When a child holds a leg, the toy's drive must slip and not break. This gear is the driven half of the last reduction and one half of that overload clutch.

Zero is the face of the clutch plate; distances run along the shaft toward the spring:
- The plate is 15.4 mm across, with twelve 28° ramps between radii 4.4 and 7.2 mm. They rise 0.65 mm.
- A round hub, 6.06 mm at the plate and slightly tapered, carries this gear.
- The spring presses with about 14 N at 6.3 mm. It is 8 mm outside and 6.4 mm inside.
- The driving pinion has 10 teeth, module 0.8, 20°, shift +0.35. It is 16.8 mm away and spans −1.4 to 3.3 mm.
- Beyond 3.3 mm a neighbouring wheel blocks the teeth's path.

The reduction is 3.2:1. Slip is wanted between 0.06 and 0.1 N m. We build 100,000 toys a year, one gear in each.

The gear has two motions: it turns with the pinion, and slides back 0.6 mm, the overlap of the ramps, whenever they ride over. I use acetal for both, because it slides well on the hub and wears slowly at the teeth.

The ratio gives 32 teeth of module 0.8, with a shift of −0.35 to match the pinion. The rim is 3.6 mm wide and ends at 2.1 mm. After the slip travel, 0.6 mm still separates it from the neighbouring wheel.

A 20 mm recess in the front lets the clutch plate sink into the gear, which saves length on the shaft. The ramps stand on the 1.4 mm web at its bottom, matching the plate's twelve.

The bore is 6.24 mm, round and without a key, so no key drags as the gear slides. A 9 mm sleeve lengthens the bore to 5.6 mm against tilting, and its end is the spring's seat. In the mould, teeth and bore come from the core and the ramps from the cavity.

CAD program (CadQuery, mm):

```python
"""Output gear. It turns and slides on the dog's round hub, so no key drags when the ramps push it back against the spring.
The dog is the clutch plate with its hub. The plate's face, the brief's zero, lies at Z = 9.3, and the spring lies toward -Z."""

import math
import cadquery as cq

DRAFT = 1.0
FINE = 0.6
PLAY = 0.24
LEAD = 0.3  # lead-in chamfer
WHEEL = 32
SHIFT = 0.35
SLOW = 0.8
OUTPUT_Z = (7.2, 10.8)
DOGS, DOG_R, DOG_RAMP, DOG_Z = 12, (4.4, 7.2), 28, (8.6, 9.3)  # the ramps stand between the gear's web and the dog's plate
DOG_HUB = 6
SLEEVE_END = 3


def along(start, distance, angle):
    return start[0] + distance * math.cos(math.radians(angle)), start[1] + distance * math.sin(math.radians(angle))


def turning(profile):
    """A profile of radius and height, revolved about Z."""
    return cq.Workplane("XZ").polyline(profile).close().revolve(360, (0, 0, 0), (0, 1, 0))


def teeth(module, count, z0, z1, shift=0.0):
    """A spur gear of 20 degrees with a tooth on +X, thinned by a tenth of the module for backlash."""
    pitch, angle = module * count / 2, math.radians(20)
    base, root, tip = pitch * math.cos(angle), pitch + module * (shift - 1.25), pitch + module * (shift + 1)
    involute = lambda a: math.tan(a) - a
    half = lambda r: math.degrees(module * (math.pi / 2 + 2 * shift * math.tan(angle) - 0.1) / (2 * pitch) + involute(angle) - involute(math.acos(min(base / r, 1))))
    outline = cq.Workplane("XY", origin=(0, 0, z0))
    for k in range(count):
        spot = lambda r, side: along((0, 0), r, k * 360 / count + side * half(r))
        outline = outline.lineTo(*spot(root, -1)) if k else outline.moveTo(*spot(root, -1))
        outline = (
            outline.lineTo(*spot(base, -1))
            .threePointArc(spot((base + tip) / 2, -1), spot(tip, -1))
            .lineTo(*spot(tip, 1))
            .threePointArc(spot((base + tip) / 2, 1), spot(base, 1))
            .lineTo(*spot(root, 1))
        )
    return outline.close().extrude(z1 - z0)


def dog_teeth():
    """The clutch's ramps, standing up: they ride over the dog's when a limb is held."""
    middle, half = sum(DOG_Z) / 2, (DOG_Z[1] - DOG_Z[0]) / 2
    turn = math.degrees(2 / (sum(DOG_R) * math.tan(math.radians(DOG_RAMP))))  # for each mm of rise
    flanks = [(side * (90 / DOGS - rise * turn), middle + rise) for side, rise in ((-1, -half - 0.03), (1, -half - 0.03), (1, half - 0.05), (-1, half - 0.05))]
    ends = [cq.Wire.makePolygon([cq.Vector(r, r * math.radians(angle), z) for angle, z in flanks], close=True) for r in DOG_R]
    ramp = cq.Solid.makeLoft(ends, True)
    return [ramp.rotate(cq.Vector(0, 0, 0), cq.Vector(0, 0, 1), k * 360 / DOGS) for k in range(DOGS)]


low, high = OUTPUT_Z
sleeve_r = DOG_HUB / 2 + 1.5
sleeve = turning([
    (0, low),
    (sleeve_r, low),
    (sleeve_r - (low - SLEEVE_END) * math.tan(math.radians(FINE)), SLEEVE_END),
    (0, SLEEVE_END),
])

# the recess over the web, and the bore with its lead-in
bore_r = (DOG_HUB + PLAY) / 2
hollow = turning([
    (0, high),
    (10, high),
    (10 - (high - DOG_Z[0]) * math.tan(math.radians(DRAFT)), DOG_Z[0]),
    (bore_r + LEAD, DOG_Z[0]),
    (bore_r, DOG_Z[0] - LEAD),
    (bore_r, SLEEVE_END),
    (0, SLEEVE_END),
])

gear = teeth(SLOW, WHEEL, low, high, -SHIFT).union(sleeve).cut(hollow)
for ramp in dog_teeth():
    gear = gear.union(cq.Workplane(obj=ramp))

result = gear
```
